Pom-poms 42 mm across roll off a chute into a cup on a small robot. Some fly too far. This part stops them so that they drop into the cup.

Datum: the cup's centre on the table; X to the robot's rear, Y right, Z up.
- Cup: 50 mm radius, 80 mm high.
- Pom-poms of up to 4 g leave with their centres at X −27, Z 157, at up to 1 m/s, heading to the rear and 27° down. Some veer to the right.
- Deck: top at Z 55, front edge at X 54. The free area for a foot is X 54 to 76, Y −10 to 29.
- Leads and a control box begin at X 62 above the deck, and at X 66 above Z 135.
- The chute's paddle rests at the cup's right. Its rear end lies within X 30 to 39, Y 49 to 61, Z 127 to 177, but slants and is stepped, which leaves the lower right rear corner of that space empty: its corners nearest the guard are at X 32, Y 56, Z 129 and X 39, Y 53, Z 138. From there it swings to the left, or rises with the chute.
- Nothing may stand over the cup's mouth at the rear.
- One a year; students must be able to replace it in minutes.

At 1 m/s a pom-pom covers the 60 mm to the guard in about 0.07 s and drops some 55 mm, so its centre arrives near Z 100. A wall from Z 88 to Z 152 catches it with room for slower and bouncing ones. The part is cut and bent from one piece of 0.5 mm aluminium 5052-H32 and deburred. Card of 0.2 mm would be too weak: a 4 g ball brings 1.6 mJ rearwards, but a flat skirt of card takes only about 0.02 mJ in the 5 mm before the wall leans on the leads. The aluminium stops the ball in some 2 mm, at about 50 MPa against a yield of 190 MPa. The wall's top swings back some 5 mm, to X 65, where it passes above the leads. Make a spare with it: students can tape one down in minutes, but not cut and bend it.

The wall stands 1.5 mm behind the cup's rim and leans back 7°, which keeps its top at X 60, clear of the leads. On the right, a 31 mm wing turns 53° forwards round the cup and hangs down to Z 66, below the rim, so a ball that veers cannot slip past. The bend between wall and wing stiffens both. It leans 12° outwards, which keeps the wing some 4 mm clear of the paddle.

Below the wall a skirt runs down to the deck and ends in a 14 mm foot, 34 mm wide, which is taped down.

The model, in CadQuery:

```python
"""Guard. Stops pom-poms that overshoot: it stands at the cup's rim, and its wing wraps round it. Its foot is taped to the deck."""

import math
import cadquery as cq

GUARD_T, GUARD_BEND = 0.5, 0.5  # aluminium 5052-H32: thickness and inner bend radius
DECK_Z = 55
GUARD_AT, GUARD_LEAN, GUARD_TOP = (52, 0, 88), 7, 152  # of its level bend
GUARD_FOLD, GUARD_FOLD_LEAN, GUARD_WING, GUARD_WING_TURN, GUARD_WING_LOW = 35, 12, 31, 53, 66
GUARD_NEAR_EDGE = [(-28, GUARD_TOP), (-36, 105), (-25, 85), (-17, 66), (-7, 61)]  # y and z, from the top down
GUARD_FOOT_X, GUARD_FOOT_Y = (58, 72), (-7, 27)


def polar(length, angle, start=(0, 0)):
    return start[0] + length * math.cos(math.radians(angle)), start[1] + length * math.sin(math.radians(angle))


def ahead(at, *step):
    return cq.Vector((at * cq.Location(step)).toTuple()[0])


GUARD = cq.Location(GUARD_AT, (0, GUARD_LEAN, 0))


def strip(points, t, radius):
    """Section of sheet t thick that lies left of the line through the points, bent to the inner radius at each corner."""
    line = [cq.Vector(p) for p in points]
    normals = [cq.Vector(0, 0, 1).cross((b - a).normalized()) for a, b in zip(line, line[1:])]
    corners = list(zip(normals, normals[1:]))
    other = [p + n * t for p, n in zip(line, [normals[0], *[(a + b) * (1 / (1 + a.dot(b))) for a, b in corners], normals[-1]])]
    section = cq.Sketch().polygon([(p.x, p.y) for p in [*line, *other[::-1], line[0]]])
    for p, q, (a, b) in zip(line[1:], other[1:], corners):
        outer, inner = (p, q) if a.cross(b).z > 0 else (q, p)
        section = section.vertices(cq.selectors.NearestToPointSelector(outer.toTuple())).fillet(radius + t).reset()
        section = section.vertices(cq.selectors.NearestToPointSelector(inner.toTuple())).fillet(radius).reset()
    return section


fold, hem = GUARD * cq.Location((0, GUARD_FOLD, 0), (-GUARD_FOLD_LEAN, 0, 0)), GUARD_AT[2] + 1
face, joint = [ahead(GUARD, -GUARD_T, 0, z) for z in (0, 2)]
wall = strip([(0, -GUARD_TOP), (0, 0), polar(GUARD_WING, 90 + GUARD_WING_TURN)], GUARD_T, GUARD_BEND)
skirt = strip([(joint.x, joint.z), (face.x, face.z), *[(x, DECK_Z) for x in GUARD_FOOT_X]], GUARD_T, GUARD_BEND)
near, slit = GUARD_NEAR_EDGE[1][0] - 1, GUARD_FOLD - 2

outline = (
    cq.Workplane("YZ")
    .polyline([(near, hem), (slit, hem), (slit - 5, GUARD_WING_LOW), (3 * GUARD_FOLD, GUARD_WING_LOW), (3 * GUARD_FOLD, GUARD_TOP), (near, GUARD_TOP)])
    .close()
    .extrude(GUARD_FOOT_X[1])
)
foot = cq.Workplane("XZ", origin=(0, near, 0)).placeSketch(skirt).extrude(-(slit - 2 - near))
foot_end = (
    cq.Workplane("YZ", origin=(GUARD_AT[0], 0, 0))
    .polyline([(slit - 2, hem - 5), (GUARD_FOOT_Y[1], GUARD_WING_LOW), (GUARD_FOOT_Y[1], 0), (slit, 0)])
    .close()
    .extrude(GUARD_FOOT_X[1])
)
near_side = (
    cq.Workplane("YZ")
    .polyline([*GUARD_NEAR_EDGE, (GUARD_FOOT_Y[0], 0), (near - 1, 0), (near - 1, GUARD_TOP)])
    .close()
    .extrude(GUARD_FOOT_X[1] + 1)
)

result = (
    cq.Workplane(cq.Plane(fold))
    .placeSketch(wall)
    .extrude(GUARD_TOP / 2, both=True)
    .intersect(outline)
    .union(foot)
    .cut(foot_end)
    .cut(near_side)
)
```
